Under the column of a hand-guided sack lifter, this member runs front to back through an 80 mm high floor frame, between two end rails whose backs are 1,420 mm apart. Measured from the middle of its length and its outer upright face, the column's flange rests on top with two M16 bolts at 55 mm either side and 23 mm inward, each pulling or pushing up to 10.9 kN into a 16 mm tapped pad below that reaches from 4 to 42 mm inward; cross members meet the inner side at the middle and 200 mm either side, and ribs meet the outer face at the middle and 365 mm either side. The arm's tilt of 8.1 kN m can point any way, and half of it falls on this member when it points lengthwise, while the ribs carry it crosswise; 600 are needed a year for dusty indoor use.

The member has to bend little, offer a flat top to the column's flange and let other members butt against both sides. S355 channel, 80 x 40 x 4, does this straight from the saw. It stands on edge with its flanges toward the column, so the ribs meet a plain back and the cross members enter the open side.

Half the tilt is 4.05 kN m. Over 1.42 m it gives end reactions of 2.85 kN, and 510 mm in from the end that is 1.45 kN m. Divided by the section's 14,700 mm³, the stress is about 100 MPa, without counting any help from the ribs.

The two 18 mm holes lie 23 mm from the back, which leaves 8 mm of flange outside them. The tapped pad lies against the web and backs the 4 mm flange, which would bend under the bolts on its own. The program draws the channel's inner corners sharp, but the stock is rounded there by some 4 to 6 mm: the pad's upper edge at the web, and the corners of the cross members' ends, need an 8 mm chamfer before they go in. The ends are square saw cuts, 1,420 apart, ready for welding.

CAD program (OpenSCAD, mm):

```openscad
// Runner, drawn lying on its back: x = 0 is the middle of its length, z = 0 its outer upright face, +Z points inward and +Y is up.

$fn = 96;
eps = 0.01;

// height, flange width and wall
CHANNEL_W = 80;
CHANNEL_H = 40;
CHANNEL_WALL = 4;
CLEAR_16 = 18;
BASE_D = 1500;
RAIL_L = BASE_D - 2 * CHANNEL_H;
WELL = 200;
BOLT_OUT = 177;
BOLT_ALONG = 55;

module channel_section(w, h, wall) {
    difference() {
        translate([-w / 2, 0])
            square([w, h]);
        translate([-w / 2 + wall, wall])
            square([w - 2 * wall, h]);
    }
}

difference() {
    rotate([90, 0, 90])
        linear_extrude(RAIL_L, center = true)
            channel_section(CHANNEL_W, CHANNEL_H, CHANNEL_WALL);
    for (s = [-1, 1])
        translate([s * BOLT_ALONG, CHANNEL_W / 2 + eps, WELL - BOLT_OUT])
            rotate([90, 0, 0])
                cylinder(h = CHANNEL_WALL + 2 * eps, d = CLEAR_16);
}
```
